A walking robot's leg needs a link between two identical servos: one turns it about a vertical axis (±60°), and 47.5 mm further out it carries the other about a level axis across the leg (±90°). From each servo's mid-point, the driving disc's face is 24 mm along the axis, upward for the first servo and to the right for the second, with four M2 screws on a 16 mm circle and a 5.6 mm centre screw head; on the opposite side a 6.92 mm bearing journal runs from 22.2 to 26.4 mm. Each servo's lugs sweep a 19.5 mm radius at its near end, which faces the other servo when the leg is straight, and 39 mm at its far end; the body's arm reaches 20 mm from the vertical axis. Two flat three-wire leads must pass from one side to the other and be tied down. Either servo can stall at 1.4 N·m; 250 links a year, indoors.

Both axes need support at both ends, so the link is two forks at right angles. I make them share one web: a cross-shaped blank has two cheeks folded one way and two the other. Separate forks would need a second web and screws between them.

The 2 mm web stands midway between the axes, 22.75 mm from each. That clears the body's arm by 2.75 mm and the servos' near lugs by about 3 mm; their far lugs never swing round to it. The cheeks are 48 mm apart inside and have 12.5 mm end radii.

At stall each horn screw carries 1.4 / (4 × 0.008) = 44 N, which is easy for M2. The horn cheeks have a 7.6 mm opening for the centre screw. The pivot holes are reamed to 7 mm and countersunk outside.

The leads pass an 18 mm hole, countersunk on both faces so that its edge doesn't cut them, and two 3 mm holes below take their tie. I choose 5052-H32 because it folds at a 2 mm inside radius.

The part in OpenSCAD (millimetres):

```openscad
// Hip link. One cross-shaped blank: two cheeks fold in round the hip servo, two fold out round the lift servo.

$fn = 96;

HIP_LENGTH = 47.5;  // swing axis to lift axis
HORN_CIRCLE = 16;
HORN_SCREWS = 4;
SHEET = 2;
BEND_R = 2;
FORK_IN = 24;  // half the room between the cheeks
FORK_OUT = FORK_IN + SHEET;
FORK_FLAT = FORK_IN - BEND_R;
CHEEK_R = 12.5;
HORN_OPENING = 7.6;
HORN_SCREW_HOLE = 2.4;
PIVOT_HOLE = 7;  // reamed H7 and countersunk
PIVOT_MOUTH = 7.6;
WEB_X = (HIP_LENGTH - SHEET) / 2;
WEB_HOLE = 18;  // for two leads; countersunk from both sides
WEB_HOLE_CHAMFER = 0.5;
WEB_TIE_HOLE = 3;  // for the tie that holds both leads to the web
WEB_TIE_Y = 5;
WEB_TIE_Z = -12.5;
eps = 0.01;

// The holes of a cheek about its axis: the horn's screw circle, and the horn's opening or the pivot's seat.
module cheek_holes(centre) {
    circle(d = centre);
    for (i = [0 : HORN_SCREWS - 1])
        rotate(i * 360 / HORN_SCREWS)
            translate([HORN_CIRCLE / 2, 0])
                circle(d = HORN_SCREW_HOLE);
}

// The lead-in of a bush's seat, from the cheek's outer face at z = 0.
module pivot_mouth() {
    translate([0, 0, -eps])
        cylinder(h = SHEET + eps, r1 = PIVOT_MOUTH / 2 + eps, r2 = PIVOT_MOUTH / 2 - SHEET);
}

// The hip link's web between its four folds.
module web_face() {
    difference() {
        square(2 * FORK_FLAT, center = true);
        for (x = [-1, 1], y = [-1, 1])
            translate([x * FORK_FLAT, y * FORK_FLAT])
                circle(r = FORK_FLAT - CHEEK_R);
    }
}

// The hole for the leads, and two for their tie.
module web_holes(centre) {
    circle(d = centre);
    for (y = [-WEB_TIE_Y, WEB_TIE_Y])
        translate([y, WEB_TIE_Z])
            circle(d = WEB_TIE_HOLE);
}

module web() {
    difference() {
        linear_extrude(SHEET)
            difference() {
                web_face();
                web_holes(WEB_HOLE);
            }
        translate([0, 0, SHEET / 2])
            for (side = [0, 1])
                mirror([0, 0, side])
                    translate([0, 0, -SHEET / 2 - eps])
                        cylinder(h = SHEET / 2 + eps,
                                 r1 = WEB_HOLE / 2 + WEB_HOLE_CHAMFER + eps,
                                 r2 = WEB_HOLE / 2 + WEB_HOLE_CHAMFER - SHEET / 2);
    }
}

module rounded_rectangle(width, height, r) {
    offset(r = r)
        square([width - 2 * r, height - 2 * r], center = true);
}

// The two folds of a fork and the straight part of its cheeks, seen from the side.
module fork_profile() {
    difference() {
        rounded_rectangle(2 * (WEB_X + SHEET), 2 * FORK_OUT, BEND_R + SHEET);
        rounded_rectangle(2 * WEB_X, 2 * FORK_IN, BEND_R);
        translate([-HIP_LENGTH, -HIP_LENGTH])
            square([HIP_LENGTH, 2 * HIP_LENGTH]);
        // the folds reach into the web by eps
        square([2 * HIP_LENGTH, 2 * (FORK_FLAT - eps)], center = true);
    }
}

// One fork of the hip link: its axis is z, its horn cheek up, its web toward +x.
module hip_fork() {
    difference() {
        union() {
            rotate([90, 0, 0])
                linear_extrude(2 * CHEEK_R, center = true)
                    fork_profile();
            for (z = [FORK_IN, -FORK_OUT])
                translate([0, 0, z])
                    cylinder(h = SHEET, r = CHEEK_R);
        }
        for (cheek = [[FORK_IN, HORN_OPENING], [-FORK_OUT, PIVOT_HOLE]])
            translate([0, 0, cheek[0] - eps])
                linear_extrude(SHEET + 2 * eps)
                    cheek_holes(cheek[1]);
        translate([0, 0, -FORK_OUT])
            pivot_mouth();
    }
}

FACING_RIGHT = [90, 180, 0];  // the lift servo in its leg

union() {
    translate([WEB_X, 0, 0])
        rotate([90, 0, 90])
            web();
    hip_fork();
    translate([HIP_LENGTH, 0, 0])
        rotate(FACING_RIGHT)
            hip_fork();
}
```
